- Backplate of a travelling plate gripper: carries its circuit board and cables, and lies between carriage and lift motor.
- Datum: the lower motor-mount thread (M4) in the carriage's rear face; x to the right, z up.
- More M4 threads: (0, 10) for the mount; (82, 8) and (103, 8) for a brake. Both units clamp through this part.
- The pinion's axis is 16 mm behind the carriage's face and 14 from the mount's seat, at z 32. Its tip radius is 19, and it spans x -15 to -7. It meets a rack 1 mm in front of the carriage's face.
- Board, 88 x 160, on the front: 6 mm spacers at x 54 and 130, z 121.5 and 266.5. Leads run from it to the motors behind.
- A flat cable rises in front at x 144 and turns inward at z 34.
- Room: z -11 to 325.
- Load: 0.2 kg of board and cables, accelerated at 3 m/s² from front to rear.
- 200 a year.

Carriage and mount leave exactly 16 - 14 = 2 mm between them, so the sheet's thickness sets the gear mesh. I use 2 mm aluminium 5052-H32, laser-cut, folded once and tapped.

The plate is 167 wide and 302 high, and most of it stands free above the carriage. A 26 mm flange along the right edge stiffens it; the load is under 1 N, square to the sheet. The flange's lower 56 mm is cut away with the corner, so the flat cable can turn in.

The pinion passes through a 12 x 32 window with 2 mm at each side and about 3 above and below. Four 4.2 mm holes take pressed spacers for the board, and a 10 mm port leads the motor wires to the rear. Seven M3 and three M4 threads take cable clips. There are also four 5 mm holes.

The model, in build123d:

```python
"""Gripper plate. The brief's datum, the lower mount thread in the carriage's rear face, lies at (32, 64, 541) here; y runs from rear to front."""

import math
from functools import cache
from build123d import *

AXIS_HOLES = (38, 72.5)
GRIPPER_Y = (64, 88)
LIFT_RACK_X = (17, 25)
LIFT_AT = (48, 573)
LIFT_MOUNT_SCREWS = [(32, 541), (32, 551)]
BRAKE_SCREWS = [(114, 549), (135, 549)]
PLATE_X, PLATE_Z, PLATE_SHEET = (10, 177), (534, 836), 2
PLATE_SCREWS = {3: [(14, 817), (167, 817), (14, 647), (167, 624), (115, 635), (115, 610), (69, 598)], 4: [(69, 676), (69, 755), (140, 828)]}
GRIPPER_BOARD_AT = (124, 735)
WAY = {"x": Vector(1, 0, 0), "y": Vector(0, 1, 0), "z": Vector(0, 0, 1)}
CLEAR = {2: 2.4, 2.5: 2.9, 3: 3.4, 4: 4.5, 5: 5.5, 6: 6.6, 10: 11}
CUT = Mode.SUBTRACT


def plane(axis, level):
    """The sketch plane across an axis. Sketches are drawn in (y, z), (x, z) or (x, y)."""
    return {"x": Plane.YZ.offset(level), "y": Plane.XZ.offset(-level), "z": Plane.XY.offset(level)}[axis]


def grid(centre, half):
    return [(centre[0] + i * half[0], centre[1] + j * half[1]) for i in (-1, 1) for j in (-1, 1)]


def outline(*corners):
    """A sketch through corners (u, v), or (u, v, radius) where one is rounded."""
    if sum(a[0] * b[1] - b[0] * a[1] for a, b in zip(corners, corners[1:] + corners[:1])) < 0:
        corners = corners[::-1]
    turns = []
    for k, corner in enumerate(corners):
        here = Vector(*corner[:2])
        if len(corner) < 3 or not corner[2]:
            turns.append([here])
            continue
        back, on = ((Vector(*corners[j % len(corners)][:2]) - here).normalized() for j in (k - 1, k + 1))
        half, radius = math.radians(back.get_angle(on)) / 2, corner[2]
        lead = radius / math.tan(half)
        turns.append([here + back * lead, here + (back + on).normalized() * (radius / math.sin(half) - radius), here + on * lead])
    edges = []
    for turn, following in zip(turns, turns[1:] + turns[:1]):
        if len(turn) == 3:
            edges.append(Edge.make_three_point_arc(*turn))
        if (following[0] - turn[-1]).length > 1e-6:
            edges.append(Edge.make_line(turn[-1], following[0]))
    return Face(Wire(edges))


def rect(u0, u1, v0, v1, radius=0):
    return outline((u0, v0, radius), (u1, v0, radius), (u1, v1, radius), (u0, v1, radius))


def disc(d, centre=(0, 0)):
    return Face(Wire.make_circle(d / 2, Plane((*centre, 0))))


def folded(thick, *path):
    """The section of a sheet that lies left of the path, bent at each corner to an inner radius of one thickness."""
    points = [Vector(*p) for p in path]
    runs = [(b - a).normalized() for a, b in zip(points, points[1:])]
    near, far = [], []
    for k, here in enumerate(points):
        before, after = runs[max(k - 1, 0)], runs[min(k, len(runs) - 1)]
        left = WAY["z"].cross(before + after) * (thick / (1 + before.dot(after)))
        turn = before.cross(after).Z
        radii = (0, 0) if abs(turn) < 1e-9 else (2 * thick, thick) if turn > 0 else (thick, 2 * thick)
        near.append((here.X, here.Y, radii[0]))
        far.append((here.X + left.X, here.Y + left.Y, radii[1]))
    return outline(*near, *far[::-1])


def pad(axis, start, end, *sketches, mode=Mode.ADD):
    """Extrudes sketches along an axis from one level to another."""
    extrude([plane(axis, start) * s for s in sketches], amount=abs(end - start), dir=WAY[axis] * (end - start), mode=mode)


def cut(axis, start, end, *sketches):
    pad(axis, start, end, *sketches, mode=CUT)


def drill(axis, start, end, d, spots):
    cut(axis, start, end, *[disc(d, s) for s in spots])


PLATE_BACK, PLATE_PORT = GRIPPER_Y[0] - PLATE_SHEET, (92, 606)


@cache
def make_gripper_plate():
    left, right = PLATE_X
    through = ("y", PLATE_BACK, GRIPPER_Y[0])
    with BuildPart() as part:
        pad("z", *PLATE_Z, folded(PLATE_SHEET, (left, PLATE_BACK), (right, PLATE_BACK), (right, GRIPPER_Y[1])))
        cut("y", PLATE_BACK, GRIPPER_Y[1], rect(150, right, PLATE_Z[0], 590))
        cut(*through, rect(LIFT_RACK_X[0] - 2, LIFT_RACK_X[1] + 2, LIFT_AT[1] - 16, LIFT_AT[1] + 16, 2))
        drill(*through, CLEAR[4], LIFT_MOUNT_SCREWS + BRAKE_SCREWS)
        drill(*through, 4.2, grid(GRIPPER_BOARD_AT, AXIS_HOLES))
        drill(*through, 10, [PLATE_PORT])
        drill(*through, 5, grid((80, 712), (50, 46)))
        for size, spots in PLATE_SCREWS.items():
            drill(*through, size, spots)
    return part.part


result = make_gripper_plate()
```
